Middle shaft of a small three-stage gear train. Heights are from the outer face of the housing's floor.

It runs in two ball bearings, 5 × 11 × 3 mm, at 1 to 4 mm and 14.4 to 17.4 mm. It is driven by a 45-tooth wheel of module 0.5, which sits at 11.3 to 14.1 mm. That wheel has an 8 mm bore with one flat, 0.8 mm deep, and goes on from the upper end.

The shaft must drive a 51-tooth wheel of module 0.7 at a third of its own speed. That wheel lies at 7.1 to 10.6 mm, on an axis 23.8 mm away. Peak torque is 2 N m, repeated at each step of a walking person. Lubrication is grease, in a closed housing.

A ratio of 3 against 51 teeth means 17 teeth. At module 0.7 the pinion is only 11.9 mm across its pitch circle, so I cut it in one piece with the shaft. The tooth load is 2/0.00595, about 340 N. Over a 3.5 mm face that is roughly 340/(3.5 × 0.7 × 0.30) = 460 MPa at the root. This calls for a case-hardened steel, with a case thin enough to leave the small teeth a tough core.

The blank is turned from bar, the teeth are hobbed, and after hardening the bearing journals are ground for a press fit. The teeth run from 6.8 to 11.3 mm, past the mating wheel at both sides, and their upper end is the shoulder for the driving wheel.

That wheel's 7.97 mm seat leaves a gap for retaining compound, while its flat carries the torque. Above it the shaft drops to 6.2 mm, so the wheel slides on freely.

CAD program (build123d, mm):

```python
"""Second shaft. The tables hold all three shafts of the train, and k = 1 picks this one; the drum and the take-up spring's hub belong to the third."""

import math
from build123d import *

SLIP = 0.01
BOND = 0.03
PLAY = 0.05
STAGES = [(0.4, 26, 117), (0.5, 17, 45), (0.7, 17, 51)]  # module, pinion, wheel
WHEEL_FACES = [(18.2, 20.4), (11.3, 14.1), (7.1, 10.6)]
PINION_FACES = [(17.8, 20.7), (10.9, 14.2), (6.8, 11.3)]
WHEEL_SEATS = (4.6, 8, 7)
WHEEL_FLATS = (0.65, 0.8, 0)
BACKLASH = 0.04
SHAFT_BEARING = (5, 11, 3)
REAR_SEAT = 1
PLATE_SEAT = 14.4
COLLAR_D = 6.2
FIRST_END = 21.8
DRUM_FLANGE = 20.6
DRUM_RECESS = (14.2, 4.3)
TAKE_UP_ROOM = 2.5
TAKE_UP_FLAT = 0.5


def polar(radius, angle, about=(0, 0)):
    return about[0] + radius * math.cos(math.radians(angle)), about[1] + radius * math.sin(math.radians(angle))


BOSS_TOP = REAR_SEAT + SHAFT_BEARING[2]


def outline(corners, plane=Plane.XY):
    """A face through corners (x, y), or (x, y, radius) where one is rounded; (x, y, None) is a point on an arc between its neighbours."""
    edges, marks = [], []
    for k, corner in enumerate(corners):
        p = Vector(*corner[:2])
        if len(corner) < 3 or not corner[2]:
            marks.append((p, len(corner) > 2 and corner[2] is None))
            continue
        a, b = ((Vector(*corners[(k + step) % len(corners)][:2]) - p).normalized() for step in (-1, 1))
        half = math.acos(a.dot(b)) / 2
        marks += [(p + a * (corner[2] / math.tan(half)), False), (p + (a + b).normalized() * (corner[2] / math.sin(half) - corner[2]), True), (p + b * (corner[2] / math.tan(half)), False)]
    for k, (p, on_arc) in enumerate(marks):
        q, next_on_arc = marks[(k + 1) % len(marks)]
        if on_arc:
            edges.append(Edge.make_three_point_arc(marks[k - 1][0], p, q))
        elif not next_on_arc and (q - p).length > 1e-6:
            edges.append(Edge.make_line(p, q))
    face = Face(Wire(edges))
    return plane * (face if face.normal_at().Z > 0 else -face)


def level(z):
    return Plane.XY.offset(z)


def turned(profile):
    return Solid.revolve(outline(profile, Plane.XZ), 360, Axis.Z)


def gear(module, teeth, shift=0, z=0):
    """An involute spur gear's outline, 20 degrees, one tooth on +X."""
    pressure, pitch = math.radians(20), module * teeth / 2
    base, root, tip = pitch * math.cos(pressure), pitch - (1.25 - shift) * module, pitch + (1 + shift) * module
    involute = lambda r: math.tan(math.acos(base / max(r, base))) - math.acos(base / max(r, base))
    half = lambda r: math.degrees((module * (math.pi / 2 + 2 * shift * math.tan(pressure)) - BACKLASH) / (2 * pitch) + involute(pitch) - involute(r))
    start = max(base, root)
    flank = [(root,)] * (root < base) + [(start,), ((start + tip) / 2, None), (tip,)]
    return outline([(*polar(r, 360 * k / teeth + way * half(r)), *arc) for k in range(teeth) for way in (-1, 1) for r, *arc in flank[::-way]], level(z))


def stepped(start, steps):
    """The profile of a shaft from (diameter, up to) steps, with a lead-in at both ends."""
    corners, z = [], start
    for d, to in steps:
        corners += [(d / 2, z), (d / 2, to)]
        z = to
    (r0, z0), (r1, z1) = corners[0], corners[-1]
    return [(0, z0), (r0 - 0.3, z0), (r0, z0 + 0.3), *corners[1:-1], (r1, z1 - 0.3), (r1 - 0.3, z1), (0, z1)]


def tip_diameter(module, teeth, shift=0):
    return module * (teeth + 2 + 2 * shift)


JOURNAL_D = SHAFT_BEARING[0] + 0.006  # the middle of m5, ground; the bearings' C3 clearance allows for it
SHAFT_FROM, REAR_JOURNAL = REAR_SEAT + 0.2, (JOURNAL_D, BOSS_TOP)
DRUM_JOURNAL = (SHAFT_BEARING[0] - BOND, BOSS_TOP)  # e7, fine-turned in the drum's recess; its ring is bonded on
FRONT_COLLAR, FRONT_JOURNAL = (COLLAR_D, PLATE_SEAT - PLAY), (JOURNAL_D, PLATE_SEAT + SHAFT_BEARING[2])
SHAFT_STEPS = [
    [REAR_JOURNAL, (COLLAR_D, PINION_FACES[1][0]), (tip_diameter(*STAGES[1][:2]), PINION_FACES[1][1] - 0.1), FRONT_COLLAR, (FRONT_JOURNAL[0], WHEEL_FACES[0][0]), (WHEEL_SEATS[0] - 2 * SLIP, FIRST_END)],
    [REAR_JOURNAL, (COLLAR_D, PINION_FACES[2][0]), (tip_diameter(*STAGES[2][:2]), WHEEL_FACES[1][0]), (WHEEL_SEATS[1] - BOND, WHEEL_FACES[1][1]), FRONT_COLLAR, FRONT_JOURNAL],
    [DRUM_JOURNAL, (COLLAR_D, DRUM_RECESS[1]), (DRUM_FLANGE, WHEEL_FACES[2][0]), (WHEEL_SEATS[2] - BOND, PLATE_SEAT - TAKE_UP_ROOM), FRONT_COLLAR, FRONT_JOURNAL]]
FLATS = [(SHAFT_STEPS[0][5][0] / 2 - WHEEL_FLATS[0], WHEEL_FACES[0][0], FIRST_END), (SHAFT_STEPS[1][3][0] / 2 - WHEEL_FLATS[1], *WHEEL_FACES[1]),
         (COLLAR_D / 2 - TAKE_UP_FLAT, SHAFT_STEPS[2][3][1], FRONT_COLLAR[1])]  # from the axis, from, to: for the first two wheels and the take-up spring's hub
k = 1

x, low, high = FLATS[k]
with BuildPart() as shaft:
    add(turned(stepped(SHAFT_FROM, SHAFT_STEPS[k])))
    with Locations((x, 0, low)):
        Box(2, WHEEL_SEATS[k], high - low, align=(Align.MIN, Align.CENTER, Align.MIN), mode=Mode.SUBTRACT)
    if k < 2:
        with BuildSketch(level(PINION_FACES[k + 1][0])):
            Circle(10)
            add(gear(*STAGES[k + 1][:2]), mode=Mode.SUBTRACT)
        extrude(amount=PINION_FACES[k + 1][1] - PINION_FACES[k + 1][0], mode=Mode.SUBTRACT)

result = shaft.part
```
